The upper housing of a bench microplate reader hides optics and mains parts, carries the control panel and must catch a 50 ml spill under the open drawer. In mm from the seam's front left corner and the bench, the base meets it at z 62 with a tongue 2.5 high, set in 2.25; M4 screws reach it at x/y 50/42, 80/341 and 540/300 on pillars up to z 160, and at 567/48 on the seam; the 296 x 98 panel lies at 27°, with electronics 129 x 62 behind it and two 6.3 spigots 268 apart; a fixed door frame fills x 429–442, y 38–166, z 75–132, and the cover must lift straight off past it; the drawer slides out above z 88; rear sockets need x 338–542, z 73–135 open. The instrument may measure 650 x 420 x 240, is wiped with 70% ethanol, and sells 1,200 a year; tools have no side cores.

Mains parts inside call for a flame-retardant housing, and the stepped shape with its tray suits a mould, so the cover is injection moulded in PC-ABS V0 with a 4 mm wall. Its sides lean 1.5° to 3° and release upward.

The shelf under the drawer, at z 79, holds a tray whose floor falls toward the door, from 2 to 9 mm deep. That gives 5.5 x 122 x 150 = 101 ml, or about 90 ml after the sill and sloping sides. The sill round the door stands 1.5 mm above the shelf, so an overflow runs out over the shelf.

The door opening runs down to the seam. It needs no side core, and the cover can rise past the frame. A rebate 2 mm wide and 3 mm high takes the base's tongue. The two 7 mm holes for the panel's spigots are drilled afterwards, because they stand 27° off the mould's pull. Cored 10 mm bosses take M4 inserts. The one at 567/48 stands down to the seam at z 62, inside the rebate, and meets the base there. If the rebate ran through it too, it would lose its lowest 3 mm, end at z 65 and keep only 5 mm of its 8 mm insert bore.

CAD program (CadQuery, mm):

```python
"""Cover."""

import math
import cadquery as cq

WIDTH, WALL, SEAM, LEAN, DRAFT, EDGE = 580, 4, 62, 3, 1.5, 5
CONSOLE_X, BROW_Z, SLOPE, RIDGE_Z, RIDGE_Y, DECK_Z, DECK_Y = 440, 160, 27, 211, 119, 185, 301
BLOCK_X, BLOCK_Y, BLOCK_Z = (24, 560), (194, 360), 173
BEAD_X, BEAD_Y, BEAD_R, SHELF_REAR = 127, 9, 17, 353
TRAY_X, TRAY_Y, TRAY_DEPTH, TRAY_FALL = 562, (36, 186), 2, 3.3
GROOVE_PITCH, GROOVES, GROOVE_DEPTH, GROOVE_FROM = 11.4, 47, 1, 318
LABELS = [(62, 102, 74, 15), (54, 15, 60, 10)]  # recesses on the slope: x, up the slope, length, height
PILLARS, PILLAR_H, SHELF_POST = [(50, 42), (80, 341), (540, 300)], 100, (567, 48)
NOTCH_X, NOTCH_Z = (328, 548), 140  # opening for the rear panel
PANEL_WINDOW, SILL_RISE = ((144, 326), (26, 97)), 1.5  # opening under the bezel, and the sill's height over the shelf
BEZEL_SCREWS, BEZEL_BOSS = [(130, 58), (398, 58)], 6.5
AXIS_Y = 102
FRAME = (128, 57)
FRAME_Z = 75
FRAME_DEPTH = 13
FRAME_PLAY = 0.8
DECK = 60
CHAMBER_X = (79, 429)


def tan(degrees):
    return math.tan(math.radians(degrees))


def mid(span):
    return (span[0] + span[1]) / 2


def length(span):
    return span[1] - span[0]


SHELF_Z = SEAM + BEAD_R
BROW_Y = (BROW_Z - SEAM) * tan(LEAN)
PANEL = cq.Plane(
    origin=(0, BROW_Y, BROW_Z),
    xDir=(1, 0, 0),
    normal=(0, -math.sin(math.radians(SLOPE)), math.cos(math.radians(SLOPE))),
)
FRAME_FACE = CHAMBER_X[1] + FRAME_DEPTH + FRAME_PLAY
SILL_X, SILL_Z = FRAME_FACE + WALL, SHELF_Z + SILL_RISE


def boss(d, z0, z1, points, draft=1):
    """Drafted round bosses, d across at z0 and growing toward z1."""
    return (
        cq.Workplane("XY", origin=(0, 0, z0))
        .pushPoints(points)
        .circle(d / 2)
        .extrude(z1 - z0, taper=-draft)
    )


def prism(xs, ys, z, height, taper, r=0, plane="XY"):
    """A rounded rectangle at z, extruded with draft."""
    section = cq.Sketch().rect(length(xs), length(ys))
    if r:
        section = section.vertices().fillet(r)
    section = section.moved(cq.Location((mid(xs), mid(ys), z)))
    return cq.Workplane(plane).placeSketch(section).extrude(height, taper=taper)


def around(centre, size, grow=0):
    """The spans of a rectangle."""
    return [(c - s / 2 - grow, c + s / 2 + grow) for c, s in zip(centre, size)]


def console(inset):
    """The sloping console with the deck behind it."""
    foot, ridge = SEAM - 20, BROW_Y + (RIDGE_Z - BROW_Z) / tan(SLOPE)
    side = [
        (-20 * tan(LEAN), foot),
        (DECK_Y + (DECK_Z - foot) * tan(LEAN), foot),
        (DECK_Y, DECK_Z),
        (RIDGE_Y + 2, DECK_Z),
        (RIDGE_Y, RIDGE_Z),
        (ridge, RIDGE_Z),
        (BROW_Y, BROW_Z),
    ]
    outline = cq.Wire.makePolygon([cq.Vector(0, y, z) for y, z in side], close=True)
    outline = outline.fillet2D(EDGE, [v for v in outline.Vertices() if v.Z > SEAM])
    if inset:
        outline = outline.offset2D(-inset)[0]
    return (
        cq.Workplane("YZ")
        .add(outline)
        .toPending()
        .extrude(CONSOLE_X)
        .intersect(prism((inset, CONSOLE_X - inset), (-30, BLOCK_Y[1]), SEAM, RIDGE_Z, LEAN))
        .faces("<X or >X")
        .edges("not <Z")
        .fillet(max(EDGE - 1 - inset, 0.8))
    )


def rear_block(inset):
    xs, ys = around((mid(BLOCK_X), mid(BLOCK_Y)), (length(BLOCK_X), length(BLOCK_Y)), -inset)
    return prism(xs, ys, SEAM, BLOCK_Z - SEAM - inset, DRAFT).edges("not <Z").fillet(EDGE - inset)


def shelf(inset):
    """The upper half of the slab whose round front runs on along the console as a bead."""
    r = BEAD_R - inset
    rear, end = SHELF_REAR - inset - BEAD_Y, WIDTH - inset
    nose = (-r * math.sqrt(0.5), r * math.sqrt(0.5))
    section = cq.Workplane("YZ", origin=(BEAD_X, BEAD_Y, SEAM))
    leaning_end = (
        cq.Workplane("XZ")
        .polyline([(0, 0), (end + SEAM * tan(LEAN), 0), (end - SEAM * tan(LEAN), 2 * SEAM), (0, 2 * SEAM)])
        .close()
        .extrude(BLOCK_Y[1], both=True)
    )
    slab = (
        section.moveTo(0, r)
        .threePointArc(nose, (-r, 0))
        .lineTo(rear, 0)
        .lineTo(rear - r * tan(LEAN), r)
        .close()
        .extrude(WIDTH - BEAD_X)
        .intersect(leaning_end)
    )
    if not inset:
        slab = (
            slab.edges()
            .filter(
                lambda e: e.Center().z > SEAM + 1
                and (e.Center().x > WIDTH - 2 or e.Center().y > SHELF_REAR - 2 and e.Center().x > BEAD_X + 1)
            )
            .fillet(2.5)
        )
    bead_end = (
        cq.Workplane("YZ", origin=(BEAD_X, BEAD_Y, SEAM))
        .moveTo(0, r)
        .threePointArc(nose, (-r, 0))
        .lineTo(0, 0)
        .close()
        .revolve(90, (0, 0, 0), (0, -1, 0))
    )
    return slab.union(bead_end)


def tray(grow):
    """The spill tray in the shelf; its floor falls toward the door."""
    z, rise = SHELF_Z - TRAY_DEPTH - grow, 200 * tan(TRAY_FALL)
    above_floor = (
        cq.Workplane("XZ")
        .polyline([(TRAY_X - 200, z - rise), (TRAY_X + 200, z + rise), (TRAY_X - 200, z + rise)])
        .close()
        .extrude(BLOCK_Y[1], both=True)
    )
    return prism(
        (CONSOLE_X - 20, TRAY_X + grow), (TRAY_Y[0] - grow, TRAY_Y[1] + grow), SHELF_Z, -20, 4, 3 + grow
    ).intersect(above_floor)


def cover_body(inset=0):
    return shelf(inset).cut(tray(inset)).union(console(inset)).union(rear_block(inset))


def rim(inset, height):
    """The outline of the seam, inset and raised: the base's tongue goes into the cover's rebate."""
    outline = cover_body(inset).faces("<Z").wires()
    return cq.Workplane("XY").add(outline).toPending().extrude(height)


def grooves():
    """The vee grooves in the top of the rear block."""
    vee = cq.Sketch().polygon(
        [(0, -GROOVE_DEPTH), (GROOVE_DEPTH + 0.5, 0.5), (-GROOVE_DEPTH - 0.5, 0.5), (0, -GROOVE_DEPTH)]
    )
    return (
        cq.Workplane("XZ", origin=(mid(BLOCK_X), GROOVE_FROM, BLOCK_Z))
        .rarray(GROOVE_PITCH, 1, GROOVES, 1)
        .placeSketch(vee)
        .extrude(GROOVE_FROM - BLOCK_Y[1])
    )


def panel_window():
    """The opening under the bezel that display and key board pass through."""
    xs, vs = PANEL_WINDOW
    low, high = (PANEL.toWorldCoords((0, v, 0)) for v in vs)
    return prism(xs, (low.y, high.y), RIDGE_Z + 1, low.z - RIDGE_Z - 12, 1, 4)


def sill(depth):
    # A curb round the foot of the door frame, higher than the tray's rim: the tray holds 90 ml and then runs over outward
    grow = depth * tan(1)
    ys = around((AXIS_Y,), FRAME, FRAME_PLAY + WALL + grow)[0]
    return prism((CONSOLE_X - 3 - grow, SILL_X + grow), ys, SILL_Z - depth, depth, 1)


def door_opening():
    """Open from below: it needs no side core, and with the door shut the cover lifts past the door frame."""
    height = FRAME_Z + FRAME[1] + FRAME_PLAY - SEAM
    grow = height * tan(0.6)
    ys = around((AXIS_Y,), FRAME, FRAME_PLAY + grow)[0]
    opening = prism((CHAMBER_X[1] - grow, FRAME_FACE + grow), ys, SEAM, height, 0.6)
    return opening.intersect(console(0).union(sill(SILL_Z - SEAM)))


def rear_notch():
    return prism(NOTCH_X, (BLOCK_Y[1] - 12, BLOCK_Y[1] + 8), SEAM, NOTCH_Z - SEAM, 2)


def cover_moulding():
    bosses = (
        boss(10, DECK + PILLAR_H, RIDGE_Z, PILLARS)
        .union(boss(10, SEAM, SHELF_Z, [SHELF_POST]))
        .intersect(cover_body(WALL / 2))
    )
    # The rebate is cut before the bosses are added, so that the shelf's boss stands down to the seam
    part = cover_body().cut(cover_body(WALL)).cut(rim(WALL / 2, 3)).union(bosses).union(sill(12))
    for points, z, depth in (
        (PILLARS[:1], DECK + PILLAR_H, 13.5),
        (PILLARS[1:], DECK + PILLAR_H, 9),
        ([SHELF_POST], SEAM, 13),
    ):
        bore = cq.Workplane("XY", origin=(0, 0, z)).pushPoints(points).circle(5 / 2).extrude(8)
        pin = cq.Workplane("XY", origin=(0, 0, z + 8)).pushPoints(points).circle(5 / 2).extrude(depth - 8, taper=1)
        part = part.cut(bore).cut(pin)
    for opening in (panel_window(), door_opening(), rear_notch()):
        part = part.cut(opening)
    for label in LABELS:
        part = part.cut(prism(*around(label[:2], label[2:]), 0.1, -0.5, 35, 1, PANEL))
    return part.cut(grooves())


screw_holes = (
    cq.Workplane(PANEL)
    .workplane(offset=1)
    .pushPoints(BEZEL_SCREWS)
    .circle((BEZEL_BOSS + 0.5) / 2)
    .extrude(-(WALL + 2))
)

result = cover_moulding().cut(screw_holes)
```
